Plain bearing for the wheel of a portable generator: it turns with a tubular hub on a fixed 19.05 mm steel axle, at walking pace, in mud and without grease. The hub's bore is 25.4 mm, with two opposite 5 mm holes 10 mm from its end that can lock the bearing; the hub is 28.6 mm outside; its inner end must be kept off the steel axle plate, and its outer end from slipping over the 24 mm steel washer that holds the wheel on. The worst load on one bearing is 1,700 N, there are four in each generator, so 80,000 a year, and they are to be pushed in by hand.

Acetal runs dry on steel and stands water, so the bearing is one acetal moulding. It reaches 16 mm into the hub. The pressure is 1,700 / (19.05 x 16) = 5.6 MPa at the worst jolt.

A 30 mm flange, 2.5 mm thick, covers the hub's end and rubs on the axle plate or the washer in its place.

Two pips stand 0.7 mm proud and snap into the hub's holes. A solid ring could hardly shrink by the 1.4 mm this takes, so the bush is split along its length by a gap of about 4.5 mm, a quarter turn from the pips. A chamfer at the tip starts it into the bore.

The mould's parting plane runs through the axis, so it opens sideways and the seat needs no draft. The bore tapers, to release the core pin, and leaves 0.26 to 0.6 mm of play on the axle. That is loose, but acceptable at walking pace.

CAD program (CadQuery, mm):

```python
"""Bush. Split, so that it closes while its two pips pass down the hub."""

import cadquery as cq

SIDES = (-1, 1)
WALL = 2.5  # mouldings
HUB_D = 28.575
HUB_WALL = 1.6
BUSH_L = 16
BUSH_FLANGE = 30
PIP_Z, PIP_HOLE, PIP_H = 10, 5, 0.7  # the bushes snap into the hub
AXLE_D = 19.05


bore, seat = AXLE_D / 2 + 0.3, HUB_D / 2 - HUB_WALL
p = (
    cq.Workplane("XZ")
    .polyline([
        (bore, -WALL),
        (BUSH_FLANGE / 2, -WALL),
        (BUSH_FLANGE / 2, 0),
        (seat, 0),
        (seat, BUSH_L - 1),
        (seat - 0.6, BUSH_L),
        (bore - 0.17, BUSH_L),
    ])
    .close()
    .revolve(360, (0, 0), (0, 1))
)
for s in SIDES:
    pip = cq.Solid.makeCone(
        PIP_HOLE / 2,
        PIP_HOLE / 2 - 0.8,
        PIP_H + 0.5,
        pnt=cq.Vector(0, s * (seat - 0.5), PIP_Z),
        dir=cq.Vector(0, s, 0),
    )
    p = p.union(cq.Workplane(obj=pip))

split = (
    cq.Workplane("XY", origin=(0, 0, -WALL))
    .polyline([(5, -2), (20, -2.6), (20, 2.6), (5, 2)])
    .close()
    .extrude(WALL + BUSH_L)
)

result = p.cut(split)
```
